- Purpose: gives a motor's rear ball bearing a lasting seat in a cast aluminium bracket.
- Bearing: 72 mm outside, 17 wide. Its outer ring must slide along the seat as the shaft warms.
- Beside the bearing, in the same seat: a wave washer, 71.5 mm outside, 3 mm high at work.
- Bracket: a hub 87 mm across with a blind seat, 20 mm deep, bored to suit this part.
- Load: 1,010 N radially, at up to 3,000 rpm.
- Temperature: the hub reaches about 115 °C, and the part must still be gripped at 140 °C.
- Yearly need: 4,000.

An aluminium seat would outgrow the steel bearing by 10e-6 x 72 x 95 = 0.07 mm at 115 °C, and the ring would start to wander. A steel liner grows with the bearing, so the fit hardly changes: its bore opens by only about 0.02 mm, as the aluminium's squeeze eases. S355 is enough and is turned from tube.

The bore must end at 72.02 mm, a sliding fit for the outer ring. A liner turned to that size at once would miss it: shrinking it in closes the bore by about 0.05 mm, to 71.97 mm, and the bearing jams. So the liner is made with a bore of 71.5 mm; once it sits in the bracket, it is bored out to 72.02 mm, true to the seat that centres the bracket on the motor's frame. The length of 20 mm takes the bearing's 17 and the washer's 3, so the washer's rim also moves against steel.

A finished wall of 3 mm brings the bracket's bore to 78 mm and leaves 4.5 mm of hub round it. The outside is 0.15 mm larger than that bore. At 140 °C the aluminium gives up 10e-6 x 78 x 120 = 0.09 mm and still grips with 0.06. All four edges have 0.6 mm chamfers, which lead the liner into the bracket and the bearing into the liner. Boring out leaves about 0.3 mm of the inner two, which is enough, as the bearing's own edges are rounded.

The part in CadQuery (millimetres):

```python
"""Rear liner."""

import cadquery as cq

LEAD = 0.6  # lead-in chamfer of seats and spigots
SLIP = 0.04  # play of a sliding fit; half of it is added to the bore
REAR_BEARING = (35, 72, 17)  # 6207
LINER_WALL = 3
LINER_PRESS = 0.15  # shrunk in; the aluminium still grips at 140 C
LINER_STOCK = 0.52  # left in the bore, which shrinking in closes; it is bored out in the bracket
REAR_SEAT_D = REAR_BEARING[1] + 2 * LINER_WALL
REAR_WAVE = (61, 71.5, 0.8, 3)  # wave washer: bore, outside, thickness, working height
REAR_LINER_L = REAR_BEARING[2] + REAR_WAVE[3]


def sleeve(bore, outside, length, lead):
    """A plain ring with all four edges chamfered."""
    return (
        cq.Workplane("XY")
        .circle(outside / 2)
        .circle(bore / 2)
        .extrude(length)
        .faces("<Z or >Z")
        .edges()
        .chamfer(lead)
    )


# as made; once it is bored out, the outer ring slides in it as the shaft warms
liner = sleeve(REAR_BEARING[1] + SLIP / 2 - LINER_STOCK, REAR_SEAT_D + LINER_PRESS, REAR_LINER_L, LEAD)

result = liner
```
